Under a folding keyboard shelf, a tubular leg swings up and must stay there while the shelf hangs down. This part receives the tube and stops it.

- Shelf: 6 mm laminate, two holes for M4 screws 38 mm apart, across the tube
- Tube: 16 mm in diameter; when folded, its axis lies 20 mm below the shelf
- A bought spring clip, 12 mm wide, grips the tube. The tube's axis then lies 14 mm from the clip's back, which is held by one 2.9 x 6.5 mm tapping screw
- The clip lets go at about 14 N and must not be bent when someone shoves the leg home with 50 N
- One is needed

The clip should only hold; something stiffer must take the shove. So two cradles stand beside it, one on each side, and the tube bottoms in them exactly where the clip has it centred: 12 mm below the shelf, one tube radius above the axis. The 50 N spreads over two cradles 7.7 mm long.

The clip needs its back 20 - 14 = 6 mm below the shelf, which sets the base's thickness. That is also just enough for the tapping screw's bite in a 2.3 mm hole.

The cradles are 16.3 mm wide, so the tube drops in without rattling much, and 12.6 mm apart for the 12 mm clip. The base is 28 x 52 mm, with its two M4 holes outside the cradles.

One small piece with slots from below suits powder printing in PA12: no tool, no supports.

The part in build123d (millimetres):

```python
"""Prop saddle. Two cradles stop the folded prop; the clip lies between them."""

from build123d import *

CLEAR = {3: 3.4, 4: 4.5, 5: 5.5, 6: 6.6, 8: 9}  # clearance holes
TAPPING_PILOT = {2.9: 2.3, 4.2: 3.3}
PROP_D = 16
PROP_DROP = 20
CLEVIS_SCREWS = 38
CLEVIS_BASE = 6
CLEVIS_CHEEK = 5
CLEVIS_PLAY = 0.3
CLEVIS_HALF = 14
CLIP_W = 12


def block(x, y, z, mode=Mode.ADD):
    """A box between limits."""
    with Locations((min(x), min(y), min(z))):
        Box(abs(x[1] - x[0]), abs(y[1] - y[0]), abs(z[1] - z[0]), align=(Align.MIN,) * 3, mode=mode)


def clevis_base(heel):
    """A foot under the shelf, z = 0, that reaches so far toward -x."""
    with BuildPart() as foot:
        with BuildSketch():
            with Locations(((CLEVIS_HALF - heel) / 2, 0)):
                RectangleRounded(CLEVIS_HALF + heel, CLEVIS_SCREWS + 14, 4)
            with GridLocations(1, CLEVIS_SCREWS, 1, 2):
                Circle(CLEAR[4] / 2, mode=Mode.SUBTRACT)
        extrude(amount=-CLEVIS_BASE)
    return foot.part


gap = PROP_D + CLEVIS_PLAY
with BuildPart() as saddle:
    add(clevis_base(CLEVIS_HALF))
    for side in (-1, 1):
        ends = (side * (CLIP_W / 2 + 0.3), side * CLEVIS_HALF)
        block(ends, (-gap / 2 - CLEVIS_CHEEK, gap / 2 + CLEVIS_CHEEK), (-PROP_DROP - 8, 0))
        block(ends, (-gap / 2, gap / 2), (-PROP_DROP - 8, PROP_D / 2 - PROP_DROP), Mode.SUBTRACT)
    Hole(TAPPING_PILOT[2.9] / 2)

result = saddle.part
```
